A round cap hides the screw that holds each front leg of a walking toy for children of three and up. A child must not get it off with fingers, but a repairer with a thin blade should.

Datum: the centre of the cap's seat; x up the leg, z outward.

- Seat: a flat floor in a round recess of 21.15 mm. The recess is 1.6 to 2.4 mm deep above, behind and below. At the front of the leg it has no wall, since the leg's surface curves away to about 0.5 mm below the floor.
- Two slots in the floor at x = +8 and -8, each 7.3 mm wide. Their outer faces lie 9.1 mm from the centre, their inner faces 7.05 mm. At 6.5 mm depth each slot opens into the hollow leg.
- Screw hole: 5.3 mm across at the seat, centred at x = -2.5.
- It must go in one way up, because a line on its face has to match on both legs.
- Fitted by thumb on the line, after the screw.
- It must stay on in drops from 850 mm.
- 200,000 a year.

Fingers mustn't get hold of it, so the cap is a low dome 21 mm across, with a gap of only 0.1 to 0.2 mm round its rim where the recess has a wall. Only a blade gets in there. At the front of the leg the recess has no wall: the cap's edge stands free, about 0.5 mm above the leg's surface, and a fingernail gets under it. So the leg's designer is asked for a lip round the front half of the recess, 1.3 mm thick and 1.3 mm high from the floor, level with the top of the cap's rim. At its middle the lip needs a notch 3 mm wide, down to the leg's surface. Elsewhere the rim lies flat on the floor, so this is where a blade gets under it, and a child's fingertip is too wide for the notch. Until the leg's shell has this lip, the cap misses the need at the front.

Two snap hooks go down the slots. Each is 7 mm wide and 1.3 mm thick, with a barb of 0.55 mm that catches below the 6.5 mm edge. The hook bends 0.5 mm on its way in, a strain of 1.5 × 1.3 × 0.5 / 6.5² = 2.3%, which ABS stands for a snap that is closed a few times. The lead-in is 25° for the thumb. The catch is 45°, since one of 65° holds too well: the friction of ABS on ABS is 0.5 or more, and 0.5 × tan 65° = 1.07 is over 1, so such a hook locks and a blade breaks it. A hook takes 15.4 N to bend 0.5 mm, so at 45° it lets go at 15.4 × (0.5 + 1) / (1 - 0.5) = 46 N, or at 15.4 × (0.7 + 1) / (1 - 0.7) = 87 N if the friction is 0.7. A blade can lever either.

The slots alone would let it in upside down. A peg 2.5 mm below the centre enters the screw hole, and turned round it meets the solid floor.

The barbs are undercuts, so the injection mould has two slides. The dome is hollowed to about 1.5 mm and the peg is bored, so that the face doesn't sink. The line is engraved 0.3 mm deep.

The part in build123d (millimetres):

```python
"""Shoulder cap."""

import math
from build123d import *

RIB_DRAFT = 0.6
SHUT_OFF = 3
PAST = 2.5  # only fills the legs' table below, from which this part takes just "cap"
COUNTERBORE = 5.0
TOE_SPRING = 2
PAW_SCREW = (12.5, 10.7)
LEGS = {
    "front": dict(
        rows=[(-30, -0.5, 11.5, -2.5, 13.8, 13.2, 3.6, 2.3, 2.6), (-31.5, 9.5, 12, 6.5, 14.2, 13.6, 3.6, 2.3, 2.6),
              (-29, 16.5, 11.5, 11.5, 13.8, 13.2, 3.2, 2.3, 2.5), (-21.5, 20.7, 10.7, 15.5, 12.8, 12.4, 2.7, 2.3, 2.4),
              (-15.2, 23.7, 10, 19.5, 11.8, 11.3, 2.4, 2.3, 2.4), (-12.5, 29.5, 10.5, 26.5, 11.3, 10.8, 2.4, 2.3, 2.4),
              (-13, 38, 14.8, 36, 12.4, 10, 2.4, 2.4, 2.5), (-15.5, 50, 19.3, 48, 13.8, 10, 2.4, 2.4, 2.5),
              (-12, 61.3, 15, 60.3, 11.4, 8, 2.3, 2.3, 2.4), (1.5, 66.7, 1.5, 66.7, -PAST, -PAST, 2, 2, 2)],
        spring=-TOE_SPRING, cap=2.5, button=(2.5, 17.5), screw=(-PAW_SCREW[0], PAW_SCREW[1]), toes=(8, 13),
        cuff=[(-24, 30.2), (-24, 25.2), (-7, 18.4), (17, 16), (17, 21), (-7, 23.2)], toe_cap=[(-17.5, 2), (-19.5, 12.5), (-28, 20.5)]),
    "rear": dict(
        rows=[(-7.5, -2.5, 29, -0.5, 13.8, 13.2, 3.2, 2.7, 2.6), (-8.8, 8.5, 29.8, 8.5, 14.2, 13.6, 3.2, 2.7, 2.6),
              (-6, 15, 29.5, 13.5, 13.8, 13.2, 2.9, 2.5, 2.5), (0, 18.5, 29, 17.5, 12.9, 12.6, 2.6, 2.5, 2.4),
              (2.8, 22.4, 28.3, 22.5, 12, 11.6, 2.4, 2.4, 2.4), (-1.7, 26.5, 27.5, 28.3, 12.3, 11, 2.4, 2.4, 2.4),
              (-12, 31.3, 25.3, 36, 13, 10.3, 2.4, 2.4, 2.5), (-18, 42.5, 22, 47.5, 13.6, 10, 2.4, 2.4, 2.5),
              (-12, 56, 14.5, 57.5, 11.3, 8, 2.3, 2.3, 2.3), (0.5, 62.3, 0.5, 62.3, -PAST, -PAST, 2, 2, 2)],
        spring=TOE_SPRING, cap=-1.5, button=(20, 18), screw=PAW_SCREW, toes=(7, 12),
        cuff=[(-4, 23.4), (-4, 19.4), (10, 17.8), (34, 17), (34, 22), (10, 22.8)], toe_cap=[(6.5, 2), (4, 11.5), (-5, 18.5)]),
}
CAP_D = 21
CAP_RIM = 1.3
CAP_CROWN = 4.4
CAP_EYE = 4.8
SNAP_R, SNAP_W, SNAP_T, SNAP_L, SNAP_BARB, SNAP_ANGLES = 9.1, 7, 1.3, 6.5, 0.55, (25, 45)  # lead-in and catch, which would lock at 65
CUT = Mode.SUBTRACT


def tan(degrees):
    return math.tan(math.radians(degrees))


def outline(corners):
    """A face through corners (u, v) or (u, v, radius)."""
    face = Face(Wire.make_polygon([c[:2] for c in corners]))
    face = face if face.normal_at().Z > 0 else Face(Wire.make_polygon([c[:2] for c in corners[::-1]]))
    for u, v, radius in (c for c in corners if len(c) > 2):
        face = face.fillet_2d(radius, [face.vertices().sort_by_distance((u, v, 0))[0]])
    return face


def spun(plane, *steps):
    """A round shape about the plane's normal, through steps (height, diameter)."""
    with BuildPart() as p:
        with BuildSketch(Plane.YZ):
            add(outline([(0, steps[0][0]), *((d / 2, h) for h, d in steps), (0, steps[-1][0])]))
        revolve(axis=Axis.Z)
    return plane * p.solid()


def prism(corners, start, end, draft=RIB_DRAFT, plane=Plane.YZ, grow=0):
    """An outline in the plane, carried from start to end; it widens by the draft on its way."""
    with BuildPart() as p:
        for at, wider in ((start, grow), (end, grow + abs(end - start) * tan(draft))):
            with BuildSketch(plane.offset(at)):
                add(outline(corners))
                if wider:
                    offset(amount=wider, kind=Kind.INTERSECTION)
        loft(ruled=True)
    return p.solid()


def oblong(u0, u1, v0, v1, *radius):
    return [(u0, v0, *radius), (u1, v0, *radius), (u1, v1, *radius), (u0, v1, *radius)]


def button(d, rim, crown, draft=SHUT_OFF):
    """A round button on z = 0: a drafted rim and a domed top."""
    with BuildPart() as p:
        with BuildSketch(Plane.XZ):
            with BuildLine():
                top = (d / 2 - rim * tan(draft), rim)
                Polyline((0, crown), (0, 0), (d / 2, 0), top)
                TangentArc((0, crown), top, tangent=(1, 0))
            make_face()
        revolve(axis=Axis.Z)
    return p.part


def snap_hook():
    """It bends 0.5 on its way in, a strain of 2.3%."""
    lead, catch = SNAP_ANGLES
    crest = -SNAP_L - SNAP_BARB / tan(catch)
    tip = crest - 0.2 - SNAP_BARB / tan(lead)
    side = [(SNAP_R - SNAP_T, 1), (SNAP_R, 1), (SNAP_R, -SNAP_L), (SNAP_R + SNAP_BARB, crest), (SNAP_R + SNAP_BARB, crest - 0.2),
            (SNAP_R, tip), (SNAP_R - SNAP_T + 0.15, tip)]
    return prism(side, -SNAP_W, SNAP_W, 0, Plane.XZ).intersect(prism(oblong(0, CAP_D, -SNAP_W / 2, SNAP_W / 2), 1, tip - 1, -RIB_DRAFT, Plane.XY)).solids()[0]


def leg_cap(end):
    """It covers the leg's screw. Its peg lets it in one way up."""
    with BuildPart() as p:
        add(button(CAP_D, CAP_RIM, CAP_CROWN))
        add(Pos(0, 0, -0.3) * button(CAP_D - 3, 0.5, CAP_CROWN - 1.2), mode=CUT)
        with PolarLocations(0, 2):
            add(snap_hook())
        with Locations((-LEGS[end]["cap"], 0)):
            add(spun(Plane.XY, (-2, COUNTERBORE - 0.6), (-1.6, COUNTERBORE - 0.1), (CAP_CROWN - 1.3, COUNTERBORE)))
            add(spun(Plane.XY, (-2, 2.9), (CAP_CROWN - 2, 2.8)), mode=CUT)
    return p.part


def engraved(marks):
    """What a mark takes out of a cap's dome."""
    return marks.cut(Pos(0, 0, -0.3) * button(CAP_D + 0.3, CAP_RIM - 0.1, CAP_CROWN))


with BuildSketch(Plane.XY.offset(1)) as line:  # across the cap, and over the top of its middle
    Circle(CAP_EYE + 0.3)
    split(bisect_by=Plane.YZ)
    Rectangle(0.6, 2 * CAP_D)
    Circle(CAP_EYE - 0.3, mode=CUT)
with BuildPart() as p:
    add(leg_cap("front"))
    add(engraved(Solid.extrude(line.face(), (0, 0, CAP_CROWN))), mode=CUT)

result = p.part
```
